This plate closes the top of a cargo drone's body and clamps four arm roots, 80 mm wide, that lie along diagonals at 45° to x and y. Positions are in mm from the centre, x left, y rearward.
- 24 post spigots, 6.96 diameter and 2.7 long, stand at 120, 170 and 226 along each diagonal, 28 to either side. Each pushes with up to 1.5 kN in the plate's plane.
- M4 screws pass at (±45, ±230), (±148, ±40) and, for two masts, (±21, −182).
- Walls 2 thick stand at x ±160 and y ±190, with 30 mm tabs 70 either side of their middles.
- Below the centre lies a circuit board 140 square, corners cut by 26, which must lift out. So must a 60 × 44 controller at (0, −143). Battery sockets at (±22, 134) need access.
- The cover leaves 400 × 490, and 355 across the waist.
- Mass matters. 100 a year.

The plate has to be stiff in its own plane and open nearly everywhere else. Laser-cut 7075, 3 mm thick, does both; the 2.7 mm spigots stay below its top face and bear with 1500 / (7 × 2.7) = 79 MPa. Their holes are reamed to 7 mm in a jig, so that all six posts of an arm share the load.

The central opening is 150 mm across with cut and rounded corners, which lets the board out with 5 mm to spare along its four sides and just under 1 mm at its cut corners. Windows of 84 × 60 mm ahead of it and behind it pass the controller and give access to the battery sockets. Bars 38 mm wide remain between these openings.

Further windows at the sides, at both ends and between the rows of posts save mass. The outline, 392 × 476 mm with a 348 mm waist, stays inside the cover. The plate is anodised after its edges are brushed.

The part in CadQuery (millimetres):

```python
"""Upper plate."""

import math
import cadquery as cq

CLEAR = {3: 3.4, 4: 4.5, 5: 5.5}  # ISO 273, medium
PLATE_T = 3
WALL_T = 2
TAB_PLAY = 0.2


def quartered(*points):
    return [(sx * x, sy * y) for x, y in points for sx in ((1, -1) if x else (1,)) for sy in ((1, -1) if y else (1,))]


ARM_ANGLES = (45, 135, 225, 315)
STUB_ROOT = 102  # where an arm's root begins, from the centre
POST_D = 9
SPIGOT_D = 7
POST_V, POST_MID, POST_STEP = 28, 170, 56
POST_ROWS = (STUB_ROOT + 2 * POST_D, POST_MID, POST_MID + POST_STEP)  # two diameters of metal stand behind the first row
POSTS = [(u, s * POST_V) for u in POST_ROWS for s in (1, -1)]
PLATE_CORNER = 240
PLATE_SIDE = 200
PLATE_WAIST = 178
PLATE_R = 8
UPPER_INSET, UPPER_NOSE = 4, 238
SIDE_WALL_X = 160
END_WALL_Y = 190
WALL_TAB = 30
WALL_TABS = (-70, 70)
SPACER_M = 4
SPACERS = quartered((45, 230), (148, 40))
ACCESS, ACCESS_CUT, ACCESS_R = 150, 32, 40
BAY_WINDOW, BAY_Y, NOSE_WINDOW, NOSE_Y, SIDE_WINDOW, SIDE_X = (84, 60, 20), 143, (150, 22, PLATE_R), 211, (44, 76, 20), 118
ROOT_WINDOW = (112, 34, 12)  # between the rows of posts, where the stub closes it
MAST_Y = -182
MAST_X = 21
MASTS = [(s * MAST_X, MAST_Y) for s in (1, -1)]
WAIST_Y = 85


def on_arms(points):
    turns = [(math.cos(math.radians(a)), math.sin(math.radians(a))) for a in ARM_ANGLES]
    return [(u * c - v * s, u * s + v * c) for c, s in turns for u, v in points]


def window(length, width, radius):
    return cq.Workplane("XY").box(length, width, PLATE_T, centered=(True, True, False)).edges("|Z").fillet(radius)


def plate_outline(inset, nose):
    """The plate's outline, the seats of the posts, the windows between them and the slots for the walls."""
    diagonal, side, waist = (PLATE_CORNER - inset) * math.sqrt(2), PLATE_SIDE - inset, PLATE_WAIST - inset
    quarter = [(waist, WAIST_Y + 3), (side, WAIST_Y + 36), (side, diagonal - side), (diagonal - nose, nose)]
    half = [(x, -y) for x, y in quarter[::-1]] + quarter
    root_window = window(*ROOT_WINDOW).val()
    root_windows = (
        cq.Workplane("XY")
        .polarArray(POST_MID, ARM_ANGLES[0], 360, 4)
        .eachpoint(lambda loc: root_window.moved(loc))
    )
    tab_length, tab_width = WALL_TAB + TAB_PLAY, WALL_T + TAB_PLAY
    return (
        cq.Workplane("XY")
        .polyline(half + [(-x, -y) for x, y in half])
        .close()
        .extrude(PLATE_T)
        .edges("|Z")
        .fillet(PLATE_R)
        .cut(root_windows)
        .pushPoints(on_arms(POSTS))
        .circle(SPIGOT_D / 2)
        .cutBlind(PLATE_T)
        .pushPoints(SPACERS)
        .circle(CLEAR[SPACER_M] / 2)
        .cutBlind(PLATE_T)
        .pushPoints([(s * SIDE_WALL_X, y) for s in (1, -1) for y in WALL_TABS])
        .rect(tab_width, tab_length)
        .cutBlind(PLATE_T)
        .pushPoints([(x, s * END_WALL_Y) for s in (1, -1) for x in WALL_TABS])
        .rect(tab_length, tab_width)
        .cutBlind(PLATE_T)
    )


access = (
    cq.Workplane("XY")
    .box(ACCESS, ACCESS, PLATE_T, centered=(True, True, False))
    .edges("|Z")
    .chamfer(ACCESS_CUT)
    .edges("|Z")
    .fillet(ACCESS_R)
)
plate = plate_outline(UPPER_INSET, UPPER_NOSE).cut(access)
for size, centre in ((BAY_WINDOW, (0, BAY_Y)), (NOSE_WINDOW, (0, NOSE_Y)), (SIDE_WINDOW, (SIDE_X, 0))):
    for x, y in quartered(centre):
        plate = plate.cut(window(*size).translate((x, y, 0)))
plate = plate.pushPoints(MASTS).circle(CLEAR[SPACER_M] / 2).cutBlind(PLATE_T)

result = plate
```
